- Fixed axle for a pair of brush rollers on a pool robot. The rollers turn on it; it does not turn.
- Datum: the robot's middle plane, x = 0.
- Supports: blind sockets in two plastic side covers, from x ±213 to ±234. An M4 x 10 screw passes through 3 mm of each cover into the rod's end.
- Running on it: plastic bushes of 9.8 mm bore, near the middle and from x ±167 to ±212.
- Load: 32 N at the middle when the robot stands on the poolside, and three times that when it is set down hard. Tracks also pull 68 N at x ±194.5.
- Water is the only lubricant, chlorinated or salt.
- Needed: 40,000 a year.

The bushes ask for a smooth, round, rustproof surface of about 9.5 mm. Bright 3/8 inch bar in stainless 316 (9.525 mm) already has it, and leaves 0.275 mm of running clearance. So the rod is sawn to length and only its ends are worked.

It is 468 mm long and reaches the floor of both sockets. Each end has an M4 thread 10 mm deep; the screw uses 7 mm of it. The rod thus ties the two covers together. Chamfers of 0.8 mm lead it into bushes and sockets.

Between the socket mouths it spans 426 mm. With 32 N at the middle the moment is 32 x 426/4 = 3,400 N mm, which gives 40 MPa and a sag of 0.65 mm. Set down hard it sees about 120 MPa, still below the 205 MPa yield of annealed 316. The tracks pull close to the supports and add little.

The model, in CadQuery:

```python
"""Roller rod. It is drawn along Z, which is the robot's x; z = 0 is the robot's middle plane."""

import cadquery as cq

ROD_D = 9.525
ROD_HALF = 234
ROD_CHAMFER = 0.8

M4_HOLE = ((4, 10), (3.3, 13))  # thread and tapping drill, with their depths

rod = cq.Workplane("XY").cylinder(2 * ROD_HALF, ROD_D / 2).edges("%CIRCLE").chamfer(ROD_CHAMFER)
for end in (">Z", "<Z"):
    for d, depth in M4_HOLE:
        rod = rod.faces(end).workplane().hole(d, depth)

result = rod
```
